Six brackets hold a clear plastic shield in front of live copper, three on each side of a cabinet. Design the one bracket that serves all six places.

Measure from the inner face of the cabinet's upright and from the vertical row of screw holes in that face:

- The upright takes 5.5 mm tapping screws at 25 mm pitch. Its flat face ends 11 mm behind the row.
- The shield's rear face is square to the upright and lies 61 mm behind the row.
- The shield is held by one M6 screw, 34 mm from the upright's face and midway in height between two holes of the row. It is driven from the front with no access behind.
- The switch begins 75 mm from the upright's face, and a wiring duct stands 34 mm behind the shield.
- Someone leaning on the shield loads one bracket with 100 N, backward.

We need 3000 a year.

The bracket has to reach back past the end of the upright's flat face and then turn across behind the shield. That is an angle, folded once from 2 mm galvanised sheet, 50 mm high.

The long leg is 73 mm and lies on the upright, held by two screws 25 mm apart in 6 mm holes, so it can't pivot. The short leg reaches 47 mm from the upright, well short of the switch. An 8.7 mm hole at 34 mm takes a self-clinching M6 nut, which lets the shield's screw be driven from the front alone.

Leaning on the shield bends the short leg at its root: 100 N × 32 mm on 50 × 2² / 6 = 33 mm³ gives 96 MPa, which this sheet carries without setting. The short leg's free corners are rounded to 5 mm and the part is tumbled, because hands work beside it. It is symmetrical about its middle height, so the same piece turns over for the other side.

CAD program (CadQuery, mm):

```python
"""Shield bracket. Its long leg lies on the upright at x = 0; the shield lies on the short one at y = 0."""

import cadquery as cq

PLATE = 2
GRID = 25
CLEAR = 6
CLINCH = {4: (5.4, 7.9, 2), 6: (8.7, 11, 4)}  # self-clinching nuts: hole, body, height
OPEN_X = 347
POST_SCREW_Y = 35
SHIELD_Y = 92
SHIELD_T = 4
BRACKET_H = 50
BRACKET_W = 47
SHIELD_SCREW_X = 313

reach = SHIELD_Y + SHIELD_T - POST_SCREW_Y
end = -reach - 10

part = (
    cq.Workplane("XY")
    .polyline([(BRACKET_W, PLATE), (0, PLATE), (0, end), (PLATE, end), (PLATE, 0), (BRACKET_W, 0)])
    .close()
    .extrude(BRACKET_H / 2, both=True)
    .edges(cq.selectors.NearestToPointSelector((PLATE, 0, 0)))
    .fillet(PLATE)
    .edges("|Z and <X and >Y")
    .fillet(2 * PLATE)
    .edges("|Y and >X")
    .fillet(5)
)

post_holes = (
    cq.Workplane("YZ")
    .center(-reach, 0)
    .rarray(1, GRID, 1, 2)
    .circle(CLEAR / 2)
    .extrude(PLATE)
)
shield_hole = (
    cq.Workplane("XZ")
    .center(OPEN_X - SHIELD_SCREW_X, 0)
    .circle(CLINCH[6][0] / 2)
    .extrude(-PLATE)
)

result = part.cut(post_holes).cut(shield_hole)
```
